- Function: the barrel of a free roller that runs beside a pool robot's suction slot and keeps the suction on a narrow strip.
- Ends: a plug enters each end, 44.9 mm across and 11.5 long with its tip tapered over the last 1 mm. The plugs' flanges, 49.4 across, stand 252 mm apart.
- Axis: 25 mm above the floor when the roller rests on it. It can rise 10 mm.
- Room: the roof of its well is 63 mm above the floor, and the slot's wall is 30 mm from the axis.
- Load: normally its own weight. Driven hard against its upper stop it might carry the whole robot full of water, 110 N.
- Water: chlorinated, up to 36 °C, with sand.
- 40,000 a year.

An axis 25 mm above the floor sets the outside at 50 mm, which is a stock size of PVC pipe. I saw the tube from pipe 50 x 3. Moulding it would take a core some 250 mm long and gain nothing, while PVC pipe stands pool water and costs little.

Strength is no issue. With 110 N in the middle of 252 mm, the pipe sees about 1.4 MPa.

Pipe isn't held closely enough inside to centre a plug. Each end is therefore faced and bored from 44 to 45 mm, 12 mm deep, which is just past the plug's tip, and the bore ends in a 1 mm cone. That leaves 2.5 mm of wall and a thin gap for glue. Both ends are alike, so the tube can't be fitted the wrong way round.

The outside stays as drawn from the pipe, smooth and without grooves.

The model, in FreeCAD:

```python
"""Roller tube, drawn standing: its axis is Z, and the middle of its length is at the origin. In the robot it lies level."""

import FreeCAD as App
import Part
from FreeCAD import Vector

ROLLER_R = 25
ROLLER_HALF = 126
ROLLER_WALL = 3

PLUG_SEAT = 45
PLUG_DEPTH = 12

bore_r = ROLLER_R - ROLLER_WALL
bore_half = ROLLER_HALF - PLUG_DEPTH - 1

tube = Part.makeCylinder(ROLLER_R, 2 * ROLLER_HALF, Vector(0, 0, -ROLLER_HALF))
hollow = [Part.makeCylinder(bore_r, 2 * bore_half, Vector(0, 0, -bore_half))]
for side in (1, -1):
    way = Vector(0, 0, side)
    hollow.append(Part.makeCone(bore_r, PLUG_SEAT / 2, 1, way * bore_half, way))
    hollow.append(Part.makeCylinder(PLUG_SEAT / 2, PLUG_DEPTH, way * (ROLLER_HALF - PLUG_DEPTH), way))

result = tube.cut(hollow)
Part.show(result)
```
